The last wheel of a micro steering servo turns the output shaft with 0.22 N m at stall and must also stop it at 95 degrees each way. Heights are from its underside, which has one gear 0.1 mm below on the same axis and another 0.2 mm below beside it. A 7-tooth pinion of module 0.4, shifted by +0.6 and without backlash, drives it at 23:7 from 6.0 mm away. The shaft's seat is 3.62 mm round with a flat 1.41 mm from the axis, and a bearing waits at 2.9, its inner ring 4.8 mm across and its outer ring, which stands still, 7 mm. The plastic cover leaves 5.05 mm of radius up to a roof at 2.2, which is open all round inside 3.66 mm radius, up to the bearing; in that roof a groove, outside 3.66 mm radius and up to 3.0, ends 104.5 degrees either side of centre, and at centre the shaft's flat faces the groove's middle. It runs greased, at 100,000 a year.

The mesh carries 220 / 4.6 = 48 N tangentially. With a 2 mm face I estimate about 400 MPa at the tooth roots, too much for brass, so this is case-hardening steel, hobbed and carbonitrided. It has 23 teeth, shifted by -0.6, and is 9.52 mm across.

The stop is part of the wheel: two neighbouring teeth stand 0.8 mm higher than the rest and reach 0.6 mm into the groove. Their outer flanks lie 9.5 degrees either side of centre, so 104.5 - 9.5 gives the 95 degrees. The flanks are flat out to the tips, to spread the blow on the plastic, and 1.2 mm fillets tie the lug to the hub.

The hub is 4.7 mm across and 2.9 high, so it meets only the bearing's inner ring. The D hole is 0.02 mm tight. Its flat is on the lug's side, so the wheel can't be fitted with its stop in the wrong place.

CAD program (CadQuery, mm):

```python
"""Output wheel. Two teeth stand higher than the rest as the stop lug"""

from math import acos, cos, pi, radians, sin, sqrt, tan
import cadquery as cq

TURRET_TOP = 25
WALL = 0.8
TURRET_R = 5.85
RIM_H = 0.3
LEAD_IN = 0.3
DECK = 15
PAD_H = 0.15


class Gear:
    def __init__(self, module, teeth, shift, tip, angle, backlash):
        self.module = module
        self.teeth = teeth
        self.shift = shift
        self.tip = tip
        self.angle = angle
        self.backlash = backlash


def stage(module, pinion, wheel, shift, pinion_tip, backlash):
    """A 20 degree pair at the standard centre distance; the wheel gives up the pinion's profile shift and all the backlash."""
    return (Gear(module, pinion, shift, pinion_tip, 20, 0),
            Gear(module, wheel, -shift, module * (wheel + 2 * (1 - shift)), 20, backlash))


PINION_3, OUTPUT_WHEEL = stage(0.4, 7, 23, 0.6, 3.94, 0.02)
FACE_1, FACE_2, FACE_3, FACE_OUT = 0.8, 1, 1.4, 2
GEAR_GAP = 0.2
END_PLAY = 0.1
GEAR_1_Z = DECK + PAD_H
GEAR_2_Z = GEAR_1_Z + FACE_1 + GEAR_GAP
GEAR_3_Z = GEAR_2_Z + FACE_2 + GEAR_GAP + END_PLAY / 2  # gear 2 also floats with the output
OUTPUT_Z = GEAR_3_Z + FACE_3 + GEAR_GAP
BEARING_W = 2.5
BEARING_Z = TURRET_TOP + RIM_H - WALL - END_PLAY - BEARING_W
HUB_D, HUB_H = 4.7, BEARING_Z - OUTPUT_Z
KEY_D = 3.6
KEY_FLAT = 1.4
LUG_HALF_ANGLE = 9.5
LUG_FILLET = 1.2
LUG_H = HUB_H - FACE_OUT - END_PLAY


def root_d(gear):
    return gear.module * (gear.teeth - 2.5 + 2 * gear.shift)


def polar(r, angle):
    return (r * cos(angle), r * sin(angle))


def half_tooth(gear, r):
    """Half the angle that a tooth fills at radius r; the flank is radial inside the base circle."""
    angle, pitch_r = radians(gear.angle), gear.module * gear.teeth / 2
    thickness = gear.module * (pi / 2 + 2 * gear.shift * tan(angle)) - gear.backlash
    rolled = acos(min(1, pitch_r * cos(angle) / r))
    return thickness / (2 * pitch_r) + tan(angle) - angle - tan(rolled) + rolled


def tooth_outline(gear):
    """The section of a spur gear, with one tooth on +x."""
    root, tip, pitch = root_d(gear) / 2, gear.tip / 2, 2 * pi / gear.teeth
    base = gear.module * gear.teeth / 2 * cos(radians(gear.angle))
    foot = base if base > root + 0.02 else root
    radii = (foot, foot + 0.45 * (tip - foot), tip)
    outline = cq.Workplane("XY").moveTo(*polar(root, -half_tooth(gear, root)))
    for k in range(gear.teeth):
        rising = [polar(r, k * pitch - half_tooth(gear, r)) for r in radii]
        falling = [polar(r, k * pitch + half_tooth(gear, r)) for r in radii]
        after, following = (polar(root, n * pitch + side * half_tooth(gear, root)) for n, side in ((k, 1), (k + 1, -1)))
        if foot > root:
            outline = outline.lineTo(*rising[0])
        outline = (
            outline.threePointArc(rising[1], rising[2])
            .threePointArc(polar(tip, k * pitch), falling[2])
            .threePointArc(falling[1], falling[0])
        )
        if foot > root:
            outline = outline.lineTo(*after)
        outline = outline.threePointArc(polar(root, (k + 0.5) * pitch), following)
    return outline.close()


def sector(radius, half_angle, toward=0):
    start, middle, end = (polar(radius, radians(toward + a)) for a in (-half_angle, 0, half_angle))
    return cq.Workplane("XY").lineTo(*start).threePointArc(middle, end).close()


def d_section(diameter, flat):
    """A round section with its flat on the -x side."""
    half_chord = sqrt((diameter / 2) ** 2 - flat**2)
    return (
        cq.Workplane("XY")
        .moveTo(-flat, -half_chord)
        .threePointArc((diameter / 2, 0), (-flat, half_chord))
        .close()
    )


outline, lug = tooth_outline(OUTPUT_WHEEL), sector(TURRET_R, LUG_HALF_ANGLE, 180)
key, mouth = d_section(KEY_D, KEY_FLAT), (KEY_D + LEAD_IN) / 2

crown = (
    cq.Workplane("XY")
    .circle(HUB_D / 2)
    .extrude(LUG_H)
    .union(lug.extrude(LUG_H))
    .edges("|Z")
    .filter(lambda e: -HUB_D / 2 < e.Center().x < 0)
    .fillet(LUG_FILLET)
    .translate((0, 0, FACE_OUT))
)

result = (
    cq.Workplane("XY")
    .circle(TURRET_R)
    .extrude(FACE_OUT)
    .union(crown)
    .intersect(outline.extrude(HUB_H))
    .union(cq.Workplane("XY").circle(HUB_D / 2).extrude(HUB_H))
    .cut(key.extrude(HUB_H))
    .cut(cq.Workplane(obj=cq.Solid.makeCone(0, mouth, mouth, pnt=cq.Vector(0, 0, HUB_H - mouth))))
)
```
